Users of a dispensing pump turn one control to set volumes, and press it to confirm.

Heights are from the panel's face.
- Encoder shaft: 6 mm across, ending at 11.5 mm. From 1.5 mm up it has a flat, 1.5 mm off the axis.
- Pressing moves the shaft in by 0.5 mm; the control must not touch the panel then.
- The detent takes 12 N mm, turned with two gloved fingers.
- Scale dots on the panel start 16.5 mm from the axis and must stay visible.
- It must come off for service, with nothing sharp or proud on the grip.
- Wiped with 70% ethanol; 3,000 a year.

This is a small round piece with one blind bore, so I turn it from 6061 bar and anodise it black. That needs no mould, and the metal holds a thread for the fixing screw.

It is 13 mm across, so the detent asks only 12 / 6.5 = 1.8 N at the rim, and the scale stays in view. It is 14 mm high. The 6 mm bore is 11 mm deep and leaves a 3 mm end wall. With the base set 1 mm above the panel, the shaft enters 10.5 mm, and 0.5 mm remains under the knob when it is pressed. Fit it over a 1 mm shim: pushed home on the shaft it would sit 0.5 mm lower, and touch the panel when pressed.

An M3 set screw, 4 mm up from the base, bears on the shaft's flat. The wall there is 3.5 mm, of which the countersink at the hole's mouth leaves 3 mm, or six turns of thread. A screw 5 mm long would reach 1.5 + 5 = 6.5 mm, the knob's radius, but the round rim falls away to 6.3 mm at the screw's sides, and its end would stand nearly 0.2 mm proud there. So the screw is 4 mm long: it ends 1 mm under the rim and still holds by five turns. The top edge has a 0.8 mm chamfer for the fingers. Left square, the outer edge at the base and the mouth of the screw's hole would be too sharp for the grip, so the edge has a 0.3 mm chamfer and the hole a 90° countersink, 4 mm across. That is 0.5 mm deep and stops short of the screw.

The part in OpenSCAD (millimetres):

```openscad
// Knob. Its base is at z = 0, which is 1 mm above the panel's face.

$fn = 96;

eps = 0.01;

KNOB_D = 13;
KNOB_H = 14;
KNOB_CHAMFER = 0.8;
KNOB_BASE_CHAMFER = 0.3;
KNOB_BORE = 6;  // for the encoder's shaft
KNOB_DEPTH = 11;
KNOB_SCREW = 4;
KNOB_SCREW_D = 3;
KNOB_SINK_D = 4;  // 90 degree countersink, at the rim


module knob() {
    difference() {
        rotate_extrude()
            polygon([
                [0, 0],
                [KNOB_D / 2 - KNOB_BASE_CHAMFER, 0],
                [KNOB_D / 2, KNOB_BASE_CHAMFER],
                [KNOB_D / 2, KNOB_H - KNOB_CHAMFER],
                [KNOB_D / 2 - KNOB_CHAMFER, KNOB_H],
                [0, KNOB_H]
            ]);
        translate([0, 0, -eps])
            cylinder(d = KNOB_BORE, h = KNOB_DEPTH + eps);
        translate([0, 0, KNOB_SCREW])
            rotate([90, 0, 0]) {
                cylinder(d = KNOB_SCREW_D, h = KNOB_D);
                translate([0, 0, (KNOB_D - KNOB_SINK_D) / 2])
                    cylinder(d1 = 0, d2 = KNOB_SINK_D + 2 * eps, h = KNOB_SINK_D / 2 + eps);
            }
    }
}

knob();
```
